Our cart follows magnetic tape with a 250 g sensor bar under its nose, and that bar needs a holder. Iron near it upsets the reading.

Take the vehicle's centreline and the sensor's flat back as datums. The sensor is 165 mm long, lies ahead of that back face, and has two 4.5 mm holes at ±72, 18 above its underside. The underside should run 28 mm above the floor, adjustable by 5 mm up or down. Above it is a steel plate, underside 157 mm from the floor, with M5 weld nuts on top at ±60, 22 behind the sensor's back.

Three leads come forward along the centreline, 125 mm above the floor, and have to get past. Swivelling casters sweep to within 108 mm of the centreline on both sides. The arms that carry them come closer, to 98 mm, at heights of 100 to 126 mm, and rock up and down. There are no loads beyond the sensor's weight and floor shocks. 24 a year.

Aluminium keeps iron away from the sensor, and a single bend joins a level plate to an upright face. So this is an angle of 3 mm 5052, laser cut, bent at a 4 mm inside radius and anodised.

It is 165 mm wide, as long as the sensor, which leaves 15.5 mm to the casters' arms on each side and about 25 mm to the casters. The foot runs 32 mm back under the plate, with two 5.5 mm holes on the weld nuts.

The leg reaches 124 mm down and ends 33 above the floor, never below the sensor's underside, so nothing hangs lower than the sensor. Its two upright slots have 10 mm between end centres, which gives the 5 mm of adjustment each way.

A window of 110 x 62 mm in the leg spans heights from about 70 to 132 mm. The three leads pass through it at 125.

The model, in build123d:

```python
"""Tape sensor bracket. x = 0 is the vehicle's centreline; y = 0 is the sensor's back, with +y to the rear; z = 0 is the steel plate's underside, 157 above the floor."""

from build123d import *

SIDES = (1, -1)
CLEAR = {3: 3.4, 4: 4.5, 5: 5.5, 6: 6.6, 8: 9, 10: 11}  # clearance holes
SHEET = 3
BEND_R = 4
SLOT_Z = 161
PLATE_T = 4  # main plate
PLATE_Z = SLOT_Z - PLATE_T
TAPE_Z = 28
TAPE_L = 165
TAPE_EARS = (72, 18)
FOOT_L, FOOT_SCREW = 32, 22  # feet of the sensor brackets
TAPE_FOOT_X = 60


def outline(*corners):
    """A polygon from corners (u, v) or (u, v, radius)."""
    points = [c[:2] for c in corners]
    area = sum(a[0] * b[1] - b[0] * a[1] for a, b in zip(points, points[1:] + points[:1]))
    with BuildSketch() as shape:
        Polygon(*(points if area > 0 else points[::-1]), align=None)
        for corner in corners:
            if len(corner) == 3:
                fillet(shape.vertices().sort_by_distance((*corner[:2], 0))[0], corner[2])
    return shape.sketch


def folded(points, thickness, radius):
    """The edge view of a bent sheet: one face follows the points, the metal lies to their left."""
    ways = [(Vector(b) - Vector(a)).normalized() for a, b in zip(points, points[1:])]
    near, far = [], []
    for point, before, after in zip(points, ways[:1] + ways, ways + ways[-1:]):
        across = Vector(-before.Y - after.Y, before.X + after.X) * (thickness / (1 + before.dot(after)))
        turn = before.cross(after).Z
        radii = [(), ()] if abs(turn) < 1e-6 else [(radius + thickness,), (radius,)][::1 if turn > 0 else -1]
        near.append((*point, *radii[0]))
        far.append((point[0] + across.X, point[1] + across.Y, *radii[1]))
    return outline(*near, *far[::-1])


level = TAPE_Z + TAPE_EARS[1] - PLATE_Z
with BuildPart() as bracket:
    extrude(Plane.YZ * folded([(FOOT_L, 0), (0, 0), (0, level - 13)], SHEET, BEND_R), TAPE_L / 2, both=True)
    with Locations(*[(s * TAPE_FOOT_X, FOOT_SCREW) for s in SIDES]):
        Hole(CLEAR[5] / 2)
    with BuildSketch(Plane.XZ):
        with Locations(*[(s * TAPE_EARS[0], level) for s in SIDES]):
            SlotCenterToCenter(10, CLEAR[4], rotation=90)
        with Locations((0, level / 2)):
            RectangleRounded(110, 62, 12)
    extrude(amount=-SHEET, mode=Mode.SUBTRACT)

result = bracket.part
```
